A toy's turntable is locked by a spring wrapped on a fixed drum, and this wheel must free the spring before it drives, in both directions. Heights are from the table: an acetal gear of 38 teeth, module 0.8, stands 27.6 mm away with its teeth at 17.0 to 19.9 mm; the wheel turns on a 10.4 mm neck above a cup whose top is at 13.4 mm and whose wall lies between 7.7 and 9.7 mm radius; the spring's 0.8 mm wire ends point outward through a window in that wall, at 5.2 and 10.1 mm, parallel to radii 38° either side of the window's middle and 1.2 mm inside them. A 31:38 ratio passes up to 0.20 N m, the bay round the cup has a 10.4 mm radius, a fixed peg ends at 20.2 mm overhead, and 50,000 wheels are needed a year.

A gear and a finger in one moulding do both jobs. The ratio sets 31 teeth, at 17.2 to 20 mm. The finger hangs from them into the cup's window, down to 4.6 mm, so it meets both wire ends. Its sides are parallel to the wires and stand about 0.7 mm from each. The wheel first takes up that play, then pushes a wire end and opens the spring, and then drives the cup through the wire.

The push is 0.20 N m / 8.7 mm = 23 N, up to 8.4 mm below the finger's root. The finger is 2.1 mm thick and about 6.8 mm wide. Its sides slant at 38° to its middle, so the push splits into 18 N along the width and 14 N outward, across the thickness. At the root these give about 9 and 24 MPa, together 33 MPa; moist nylon yields near 45 MPa, so the finger holds, but with no great margin. An inner rib ties its root to the hub.

I choose nylon because it is tough at that root and runs well against the acetal gear. The bore is 6.6 mm long with about 0.1 mm of radial play, which steadies the wheel against the finger's offset load.

The model, in CadQuery:

```python
"""Slew wheel. Its finger stands between the tangs: either way it opens the spring, and then pushes the cup through the tang."""

from math import acos, cos, degrees, pi, radians, sin, tan
import cadquery as cq


def polar(radius, angle, about=(0, 0)):
    return about[0] + radius * cos(radians(angle)), about[1] + radius * sin(radians(angle))


DRAFT = 0.6
LEAD_IN = 0.3
PLAY = 0.1
GAP = 0.2
MODULE = 0.8
PRESSURE_ANGLE = 20
SLEW_SHAFT_Z = 31
DRUM = (4.8, 11.6)
CUP = (7.7, 9.7)
CUP_TOP = 13.4
SLEW_WHEEL = (17.2, 20)
WRAP_WIRE = 0.8
WRAP_GAP = 38
TANG_BEND = 1.2
TANG_PLAY = 0.7


def turned(*profile):
    """A profile in (radius, z), revolved."""
    return cq.Workplane("XZ").polyline(profile).close().revolve(360, (0, 0), (0, 1))


def drafted(z0, z1):
    return abs(z1 - z0) * tan(radians(DRAFT))


def bearing(radius, low, high):
    """A long bore, cored from both ends."""
    middle = (low + high) / 2
    wide = radius + drafted(low, middle)
    return turned(
        (0, low),
        (wide + LEAD_IN, low),
        (wide, low + LEAD_IN),
        (radius, middle),
        (wide, high - LEAD_IN),
        (wide + LEAD_IN, high),
        (0, high),
    )


def toothed(teeth, z0, z1, module=MODULE, addendum=0.85, dedendum=1.25, backlash=0.11):
    """Involute teeth, the first on +x; backlash in modules."""
    pitch = module * teeth / 2
    base, root = pitch * cos(radians(PRESSURE_ANGLE)), pitch - dedendum * module
    tip = pitch + module * addendum

    def involute(angle):
        return tan(angle) - angle

    def half(r):
        return degrees((pi / 2 - backlash) / teeth + involute(radians(PRESSURE_ANGLE)) - involute(acos(min(1, base / r))))

    flank = (base, (base + tip) / 2, tip)
    outline = cq.Workplane("XY", origin=(0, 0, z0))
    for k in range(teeth):
        middle = 360 * k / teeth
        rise = [polar(r, middle - half(r)) for r in flank]
        fall = [polar(r, middle + half(r)) for r in flank[::-1]]
        start, end = polar(root, middle - half(base)), polar(root, middle + half(base))
        outline = outline.lineTo(*start) if k else outline.moveTo(*start)
        outline = (
            outline.lineTo(*rise[0])
            .threePointArc(rise[1], rise[2])
            .lineTo(*fall[0])
            .threePointArc(fall[1], fall[2])
            .lineTo(*end)
        )
    return outline.close().extrude(z1 - z0)


def between_tangs(inner, outer, offset, z0, z1):
    """The part of a ring that lies between the spring's two tangs, its sides this far from them toward the middle."""
    point = (TANG_BEND + offset) / sin(radians(WRAP_GAP))
    x, y = polar(15, WRAP_GAP, (point, 0))
    wedge = (
        cq.Workplane("XY", origin=(0, 0, z0))
        .polyline([(point, 0), (x, -y), (x, y)])
        .close()
        .extrude(z1 - z0, taper=DRAFT)
    )
    slope = drafted(z0, z1)
    ring = turned((inner, z0), (outer, z0), (outer - slope, z1), (inner + slope, z1))
    return ring.intersect(wedge)


hub = turned(
    (0, SLEW_WHEEL[0]),
    (6.9, SLEW_WHEEL[0]),
    (6.9 - drafted(SLEW_WHEEL[0], CUP_TOP), CUP_TOP),
    (0, CUP_TOP),
)

wheel = (
    toothed(SLEW_SHAFT_Z, *SLEW_WHEEL)
    .union(hub)
    .union(between_tangs(CUP[0] - 0.1, CUP[1], WRAP_WIRE / 2 + TANG_PLAY - PLAY, SLEW_WHEEL[0], DRUM[0] - GAP))
    .union(between_tangs(6, CUP[1] - 1, WRAP_WIRE / 2 + TANG_PLAY + PLAY, SLEW_WHEEL[0], CUP_TOP + GAP))
    .cut(bearing(5.2 + 0.06, CUP_TOP, SLEW_WHEEL[1]))
)

result = wheel
```
